A cover panel closes the 120 mm gap between two square steel posts, and something in that gap has to hold it. The posts' corners are rounded 5 mm, and the panel lies flat on their front faces. On its back it carries M5 studs 16 mm long, 35 mm to each side of the gap's middle, each with a collar 6.5 mm across and 0.8 mm high at its root. Stud positions scatter by about 1 mm. Flange nuts, 5 mm high and 11.8 mm across, go on from behind. A panel weighs under 3 kg and hangs on two of these holders. We need 240 a year.

This is a plain bar across the gap, 120 × 30 mm, laser cut from S235 and welded to both posts with its front flush with theirs.

The posts' rounded corners set the thickness. Their flat sides begin 5 mm behind the front face, so an 8 mm plate still meets 3 mm of flat for the weld. With the 5 mm nut that makes 13 mm, and the 16 mm stud shows 3 mm of thread.

The two holes are 9 mm. They leave 1.25 mm all round the stud's collar, which takes up the scatter, and the nut's flange still covers the hole when the stud sits fully to one side. A panel's weight is nothing to this section, so no ribs or folds are needed.

The model, in CadQuery:

```python
"""Panel lug."""

import cadquery as cq

CLEAR = {3: 3.4, 4: 4.5, 5: 5.5, 6: 6.6, 8: 9, 10: 11}
TUBE = 100
OPENING = 1600
WIDTH = 2240
X_IN, X_OUT = OPENING / 2, WIDTH / 2
COLUMN_GAP = X_OUT - X_IN - 2 * TUBE
LUG_H, LUG_T, STUD_X = 30, 8, 35

lug = (
    cq.Workplane("XY")
    .box(COLUMN_GAP, LUG_H, LUG_T, centered=(True, True, False))
    .faces(">Z")
    .workplane(origin=(0, 0, LUG_T))
    .pushPoints([(-STUD_X, 0), (STUD_X, 0)])
    .hole(CLEAR[8])  # wide enough for the weld's scatter
)

result = lug
```
